- Shows a robot's state all round its wrist, and seals the gap that it fills (IP54).
- The gap lies between two aluminium shells of Ø78. Screwed together, they stand 2.75 apart.
- Inside the gap runs a spigot of Ø73.95. Eight windows in it, 5.6 wide, let lamps shine outward.
- The outside should end about level with the shells.
- Wiped with cleaners, bumped by boxes.
- One per robot, 2,000 a year.

One piece can do both jobs if it is soft and lets light through, so I mould it in translucent silicone. It softens the eight lamps into eight glows, not an even band: about 23 of solid spigot lies between one window and the next, and silicone this thin spreads light only a few millimetres sideways. The glows stand 45° apart, so some face every side. Cleaners don't harm the silicone.

The section is a plain rectangle. It is 3.3 high when free, and the shells squeeze it to 2.75, by 17%, which seals both faces. Silicone keeps its volume, so what it loses in height it gains in width. I therefore make the outside Ø77.6, a little under the shells, and it swells to about their Ø78. The bore of Ø74 slips over the spigot, which backs it up. That leaves 1.8 of width for the light to cross.

The model, in OpenSCAD:

```openscad
// Light ring.

$fn = 192;

light_ring_free = 3.3;  // the ring is the seal too; squeezed, it swells flush
light_ring_d = 77.6;
tool_spigot = 74;

eps = 0.01;

difference() {
    cylinder(h = light_ring_free, d = light_ring_d);
    translate([0, 0, -eps])
        cylinder(h = light_ring_free + 2 * eps, d = tool_spigot);
}
```
